An electric starter cranks our generator's diesel through teeth round the flywheel. Design the toothed ring.

Its seat on the cast-iron flywheel is 330.24 mm in diameter and 16 mm wide, 1.5 mm of it lead-in, with a shoulder of 344 mm at the rear. The starter's axis is 195 mm from the crank's. Its pinion has 10 teeth of module 3 at 20°, with a profile shift of +0.45, and slides in from the front while the ring stands still. We want a reduction of 12 to 1.

At worst the starter gives 45 N m: 3,000 N at the pinion's 15 mm pitch radius, and 540 N m on the flywheel. The ring then turns at 1,500 rpm for up to 500 hours a year. A magnetic pickup, set 0.75 mm off the tooth tips, counts the teeth, from which the set's controller reads the speed. Expect dry running and some dust. Quantity: 200 a year.

Twelve to one on a 10-tooth pinion means 120 teeth of module 3. The ring has a profile shift of −0.45, the opposite of the pinion's, which keeps the centres at 195 mm. Its teeth are 0.25 mm thinner than full, so that the pinion slides in more easily. That alone is not enough: with 0.25 mm of play in a pitch of 9.4 mm the pinion would nearly always strike square tooth ends first, where it can stick or chip the edges. So the front edges of both flanks of every tooth have a chamfer of 0.8 mm at 45°, cut before hardening. At the front face it widens the play to 0.25 + 2 × 0.8 = 1.85 mm, and it leads the pinion into the gap. Where the pinion still meets a flat end, the starter turns it on to the next chamfer. The ring must go on with its chamfers away from the flywheel's shoulder.

The blank is a rolled ring of C45, turned and hobbed. Induction hardens the teeth against the pinion's blows. The steel is magnetic, as the pickup needs.

The bore is ground to 330 mm, 0.24 mm under the seat, and the ring is shrunk on hot. That stretches it to about 0.24 / 330 × 210,000 = 150 MPa. With 9.9 mm of steel under the tooth roots, it presses on the seat with 150 × 9.9 / 165 = 9 MPa. At a friction of 0.12 this holds 9 × π × 330 × 14.5 × 0.12 × 0.165 = about 2,700 N m, five times the starter's 540. No screws or key are needed. The ring fills the seat's 16 mm width.

CAD program (CadQuery, mm):

```python
"""Ring gear."""

from math import acos, cos, degrees, pi, radians, sin, tan
import cadquery as cq


def polar(r, angle):
    return r * cos(radians(angle)), r * sin(radians(angle))


MODULE, RING_BACKLASH = 3, 0.5
RING_TEETH = 120
PINION_SHIFT = 0.45
RING_X0 = -108
RING_X1 = -92
RING_SEAT_D = 330
ENTRY_CHAMFER = 0.8  # at 45 degrees, on the front edges of both flanks, where the pinion slides in


def teeth(plane, count, shift, backlash):
    """An involute gear of 20 degrees with its root circle outside the base circle."""
    pressure, pitch_r = radians(20), MODULE * count / 2
    base, tip, root = pitch_r * cos(pressure), pitch_r + MODULE * (1 + shift), pitch_r - MODULE * (1.25 - shift)
    thickness = (pi / 2 + 2 * shift * tan(pressure) - backlash / 2 / MODULE) / count + tan(pressure) - pressure
    flank = [
        (r, degrees(thickness - tan(acos(base / r)) + acos(base / r)))
        for r in (root + (tip - root) * f for f in (0, 0.1, 0.3, 0.6, 1))
    ]
    outline = plane
    for a in (k * 360 / count for k in range(count)):
        outline = (
            outline.spline([polar(r, a - half) for r, half in flank])
            .lineTo(*polar(tip, a + flank[-1][1]))
            .spline([polar(r, a + half) for r, half in reversed(flank)])
            .lineTo(*polar(root, a + 360 / count - flank[0][1]))
        )
    return outline.close()


# Three sections: the rear, the foot of the chamfers and the front. A flank moves back by a quarter of the backlash.
sections = [
    teeth(cq.Workplane("YZ", origin=(x, 0, 0)), RING_TEETH, -PINION_SHIFT, backlash).val()
    for x, backlash in (
        (RING_X0, RING_BACKLASH),
        (RING_X1 - ENTRY_CHAMFER, RING_BACKLASH),
        (RING_X1, RING_BACKLASH + 4 * ENTRY_CHAMFER),
    )
]
bore = cq.Workplane("YZ", origin=(RING_X0, 0, 0)).circle(RING_SEAT_D / 2).extrude(RING_X1 - RING_X0)

gear = cq.Workplane(obj=cq.Solid.makeLoft(sections, True)).cut(bore)

result = gear
```
